The sprung drive unit of a towing vehicle slides up and down on four posts that hang from a steel plate. Heights are measured down from the post's seat in that plate.

- Seat: 35 mm across, with an M8 screw from above.
- A sleeve rides on the post, 34 mm outside and 95 long, with its top at 16.5 in mid-position. It holds ball bushings of 16 mm bore; the upper one begins 1 mm below the sleeve's top.
- The sleeve may travel 10 mm each way. The post must stop it upwards; a washer on an M8 screw at the post's lower end stops it downwards.
- A coil spring, 38 mm inside, stands round the sleeve and presses on the plate. Something must centre it there.
- Starting and braking push the post both ways: 184 N, acting 275 mm down.
- 1,200 a year.

Balls run on this post, so its surface must be hard, while bending both ways wants a tough core. C45 gives both: turned, induction hardened on the race, and ground to 15.98.

A collar at the top does three jobs. It is 34 across, fits the seat with play, centres the spring and stops the sleeve. Its height of 6.5 puts that stop exactly 10 above mid-position. The overall length of 121.5 puts the washer 10 below it.

The weak place is under the collar, where the upper M8 hole runs inside the 16 mm section: 184 N × 269 mm = 49 N m on 375 mm³, or 132 MPa. A sharp corner there would invite a crack, so it has a radius of 1.5, ground together with the race. The bushing, set 1 mm back in its sleeve, clears it at the stop: the radius stands only 0.1 proud there, less than the chamfer in the bushing's mouth. Both threads are 16 deep.

The part in FreeCAD (millimetres):

```python
"""Guide post. z = 0 is its lower end; the collar centres the spring and stops the sleeve."""

import math
import FreeCAD as App
import Part
from FreeCAD import Vector

T3 = 3
T5 = 5
T8 = 8
PITCH = {3: 0.5, 4: 0.7, 5: 0.8, 6: 1, 8: 1.25, 10: 1.5}  # ISO 261 coarse threads
LEAD_IN = 0.5
SLIP_FIT = 0.02
DECK_Z = 300
BEAM_TOP = DECK_Z - T3 - T5  # crossmembers
BEAM_Z = BEAM_TOP - T8
CARRIER_Z = 180
TRAVEL = 10
POST_D = 16
POST_THREAD = 16
POST_ROOT = 1.5  # radius under the collar, which the sunk bushing clears at the stop
POST_SEAT = (35, 1.5)  # milled in one plane; the posts float in them until their screws are tightened
SLEEVE_D = 34
SLEEVE_L = 95
SLEEVE_FLANGE_T = 6
SLEEVE_Z = CARRIER_Z - SLEEVE_FLANGE_T
POST_Z, COLLAR_Z, POST_TOP = SLEEVE_Z - TRAVEL, SLEEVE_Z + SLEEVE_L + TRAVEL, BEAM_Z + POST_SEAT[1]


def turned(*corners):
    """Half the section of a round piece about z, from corners (diameter, z) or (diameter, z, chamfer)."""
    ends = [Vector(c[0] / 2, 0, c[1]) for c in corners]
    points = []
    for i, (corner, p) in enumerate(zip(corners, ends)):
        if len(corner) == 3:
            for neighbour in (ends[i - 1], ends[(i + 1) % len(ends)]):
                points.append(p + (neighbour - p).normalize() * corner[2])
        else:
            points.append(p)
    return Part.Face(Part.makePolygon(points + points[:1]))


def tapped(thread, depth, mouth=0, way=1):
    """Corners for turned(): a blind tapped hole on the axis, from its drill point to its mouth."""
    core, drilled = round(thread - PITCH[thread] + 0.01, 1), depth + 3 * PITCH[thread]
    point = drilled + core / 2 * math.tan(math.radians(20))
    return [(d, mouth + way * z) for d, z in ((0, point), (core, drilled), (core, depth), (thread, depth), (thread, 0))]


collar, top, d = COLLAR_Z - POST_Z, POST_TOP - POST_Z, POST_D - SLIP_FIT
section = turned(*tapped(8, POST_THREAD), (d, 0, 1), (d, collar), (SLEEVE_D, collar, LEAD_IN), (SLEEVE_D, top, LEAD_IN), *reversed(tapped(8, POST_THREAD, top, -1)))
post = section.revolve(Vector(0, 0, 0), Vector(0, 0, 1), 360)
root = [
    e for e in post.Edges
    if isinstance(e.Curve, Part.Circle)
    and abs(e.Curve.Radius - d / 2) < 1e-4
    and abs(e.Curve.Center.z - collar) < 1e-4
]
post = post.makeFillet(POST_ROOT, root)

result = post
Part.show(result)
```
